Cables pass through the middle of the arm's shoulder drum, and a fitter must get at them without taking off the drum's large lid. That lid has a 44 mm hole for this, in the floor of a recess 78 by 64 mm, 4.5 mm deep, with 7 mm corners. Design the small cover for the hole. Four M3 threads stand in the recess at the corners of a 62 by 48 mm rectangle about the hole's centre. They are 4.5 mm deep and open behind, towards the cables, so the M3 by 8 screws must not come through. A gasket under the cover is 0.5 mm thick when squeezed. There is no load but the screws' own. The arm is washed down. Five a year.

With M3 by 8 screws, a 0.5 mm gasket and 4.5 mm of thread, the cover must be at least 3 mm thick. Plate of 3.04 mm leaves 4.46 mm of screw in the thread, but an 8 mm screw may be 0.29 mm too long, and would then come through by 0.25 mm. So each screw gets a 0.5 mm washer under its head, which keeps even the longest 0.25 mm short of the thread's end.

The gasket doesn't stop water that creeps down the screws and through their open threads. They go in with medium threadlocker, which seals the threads, and get it afresh whenever the cover has been off.

I cut it by laser from 6061-T6, 73 by 59 mm with 5 mm corners. That leaves 2.5 mm to the recess's walls all round, enough to drop it in and to lift it out with a thin blade. Its face lies about 1 mm below the lid's, so the edge is protected from knocks.

The four holes are 3.4 mm, with their centres 5.5 mm from the edges. The plate overlaps the 44 mm hole by at least 7.5 mm, which leaves room for the gasket's land.

CAD program (build123d, mm):

```python
"""Access plate."""

import math
from functools import cache
from build123d import *

CLEAR = {3: 3.4, 4: 4.5, 5: 5.5, 6: 6.6, 8: 9}
THIN = 3.04
ACCESS_SIZE = (73, 59, 5)


def grid(xs, ys):
    return [(x, y) for x in xs for y in ys]


def corners(w, h, at=(0, 0)):
    return grid((at[0] - w / 2, at[0] + w / 2), (at[1] - h / 2, at[1] + h / 2))


def joined(bends):
    """A face from corners and three-point arcs, with straight lines between them."""
    edges = []
    for this, after in zip(bends, bends[1:] + bends[:1]):
        if len(this) == 3:
            edges.append(Edge.make_three_point_arc(*this))
        if (after[0] - this[-1]).length > 1e-6:
            edges.append(Edge.make_line(this[-1], after[0]))
    face = Face(Wire(edges))
    return face if face.normal_at().Z > 0 else -face


def contour(*points):
    """A polygon of (x, y), or (x, y, radius) where the corner is round."""
    spots, bends = [Vector(*p[:2]) for p in points], []
    for k, (p, spot) in enumerate(zip(points, spots)):
        if len(p) < 3 or not p[2]:
            bends.append([spot])
            continue
        a, b = (spots[k - 1] - spot).normalized(), (spots[(k + 1) % len(spots)] - spot).normalized()
        half = math.acos(a.dot(b)) / 2
        run, rise = p[2] / math.tan(half), p[2] / math.sin(half) - p[2]
        bends.append([spot + a * run, spot + (a + b).normalized() * rise, spot + b * run])
    return joined(bends)


def rect(x0, x1, y0, y1, r=0):
    return contour((x0, y0, r), (x1, y0, r), (x1, y1, r), (x0, y1, r))


def pad(w, h, r=0, at=(0, 0)):
    return rect(at[0] - w / 2, at[0] + w / 2, at[1] - h / 2, at[1] + h / 2, r)


def disc(d, at=(0, 0)):
    return Face(Wire.make_circle(d / 2, Plane((*at, 0))))


def raise_(faces, z0, z1, plane=Plane.XY, mode=Mode.ADD):
    """Extrudes a sketch from z0 to z1 above the plane."""
    faces = faces if isinstance(faces, list) else [faces]
    extrude([plane.offset(z0) * face for face in faces], z1 - z0, dir=plane.z_dir, mode=mode)


def pocket(faces, z0, z1, plane=Plane.XY):
    raise_(faces, z0, z1, plane, Mode.SUBTRACT)


def holes(points, d, z0, z1, plane=Plane.XY):
    pocket([disc(d, p) for p in points], min(z0, z1), max(z0, z1), plane)


ACCESS_SCREWS = corners(62, 48)


@cache
def make_access_plate():
    with BuildPart() as p:
        raise_(pad(*ACCESS_SIZE), 0, THIN)
        holes(ACCESS_SCREWS, CLEAR[3], 0, THIN)
    return p.part


result = make_access_plate()
```
